Design the piece that ties a sliding lamp to its drive belt and also carries the moving end of the lamp's cable chain. The datum is the lamp holder's upright clamping face, 48 mm wide, at the height of the belt's middle. The belt is 6 mm wide with a 2 mm pitch, 1.4 mm thick over its teeth and 0.65 mm without them; its back lies on the face and its teeth point away. Two M3 screws come through the holder 19 mm to each side and 7 mm up, reaching 3.75 mm past the face. The belt's return run passes 12 mm behind the face at the same height. The chain's end, 14 mm along the belt and 10 mm across, sits 11 mm up, centred 37.75 mm behind the face, on two M2.5 screws 6 mm apart along the belt. The belt pulls with up to 26 N. Yearly need: 60.

The belt must be held by its teeth, because friction on a smooth back would creep. I mill a 5 mm thick block of 6061, 48 mm wide and 17 mm high. A groove 0.65 mm deep and 6.6 mm high takes the belt's body, and twenty-five gaps, 1.5 mm wide at 2 mm pitch and 1.4 mm deep, take the teeth. At 26 N each tooth carries about 1 N.

The middle fifteen gaps run the full height of the block, so the cutter passes straight through. They end short of the two tapped M3 holes. With these alone the grip couldn't close on the holder: the belt's teeth run on to both ends of the block, where the groove is 0.75 mm too shallow for them. So each end has five more gaps of the same width and depth, 16 to 24 mm from the middle at 2 mm pitch, cut from the lower edge to only 4 mm above the belt's middle, which leaves 1.5 mm below the M3 holes.

The chain sits beyond the return run, so a 14 mm wide arm reaches back from the top edge. It is 5 mm thick with its top 11 mm up, so it clears the 6 mm belt by 3 mm. Radii of 6 mm join it to the block, and it ends 5 mm past the chain's screws, flush with the chain. Tumbling and black anodising finish it.

CAD program (CadQuery, mm):

```python
"""Belt grip. Its arm reaches back over the belt and carries the moving end of the lamp's energy chain.
The origin lies 30.25 mm in front of the holder's clamping face and 28.5 mm below the belt's middle; +Y points back, +Z up."""

import cadquery as cq

BRIDGE_Y = -32
BEAM_Y = 20
OPTIC_Y = -192
LAMP_Y = BEAM_Y + OPTIC_Y - BRIDGE_Y
LAMP_Z = 96
BELT_Y = -103
BELT_Z = 124.5
BELT_W = 6
BELT_IN = 6.1
BELT_OUT = 6.75
GRIP_Y = BELT_Y - BELT_OUT - LAMP_Y
GRIP_TEETH, TOOTH_D, BELT_T = range(-14, 15, 2), 1.5, 1.4  # GT2 belt
GRIP_END_TEETH, GRIP_END_RISE = range(16, 25, 2), 4  # under the M3 holes, the gaps stop this far above the belt's middle
GRIP_T, GRIP_TOP, GRIP_ARM_R = 5, BELT_Z - LAMP_Z + 11, 6
LAMP_CHAIN_W = 10
LAMP_CHAIN_END = 14
LAMP_CHAIN_Y = -72

z, back = BELT_Z - LAMP_Z, GRIP_Y + GRIP_T
chain_y = LAMP_CHAIN_Y - LAMP_Y
tip = chain_y + LAMP_CHAIN_W / 2
arm_x = LAMP_CHAIN_END / 2

arm = (
    cq.Workplane("XY", origin=(0, 0, GRIP_TOP))
    .moveTo(24, GRIP_Y)
    .lineTo(24, back)
    .lineTo(arm_x + GRIP_ARM_R, back)
    .tangentArcPoint((arm_x, back + GRIP_ARM_R), relative=False)
    .lineTo(arm_x, tip)
    .lineTo(-arm_x, tip)
    .lineTo(-arm_x, back + GRIP_ARM_R)
    .tangentArcPoint((-arm_x - GRIP_ARM_R, back), relative=False)
    .lineTo(-24, back)
    .lineTo(-24, GRIP_Y)
    .close()
    .extrude(-GRIP_T)
)

belt = cq.Workplane("XY", origin=(0, GRIP_Y, z)).box(
    48, BELT_OUT - BELT_IN, BELT_W + 0.6, centered=(True, False, True)
)

# gaps for the belt's teeth
gaps = (
    cq.Workplane("XY", origin=(0, GRIP_Y, z))
    .pushPoints([(x, 0) for x in GRIP_TEETH])
    .slot2D(2 * BELT_T, TOOTH_D, 90)
    .extrude(12, both=True)
)

# more gaps toward both ends, open only below
end_gaps = (
    cq.Workplane("XY", origin=(0, GRIP_Y, z + GRIP_END_RISE))
    .pushPoints([(x, 0) for far in GRIP_END_TEETH for x in (-far, far)])
    .slot2D(2 * BELT_T, TOOTH_D, 90)
    .extrude(-12)
)

# tapped holes: M3 for the grip's screws, M2.5 for the chain's
grip_holes = (
    cq.Workplane("XZ", origin=(0, GRIP_Y, z + 7))
    .pushPoints([(-19, 0), (19, 0)])
    .circle(3 / 2)
    .extrude(-GRIP_T)
)
chain_holes = (
    cq.Workplane("XY", origin=(0, chain_y, GRIP_TOP))
    .pushPoints([(-3, 0), (3, 0)])
    .circle(2.5 / 2)
    .extrude(-GRIP_T)
)

grip = (
    cq.Workplane("XY", origin=(0, GRIP_Y, z - 6))
    .box(48, GRIP_T, GRIP_TOP - z + 6, centered=(True, False, False))
    .union(arm)
    .cut(belt)
    .cut(gaps)
    .cut(end_gaps)
    .cut(grip_holes)
    .cut(chain_holes)
)

result = grip
```
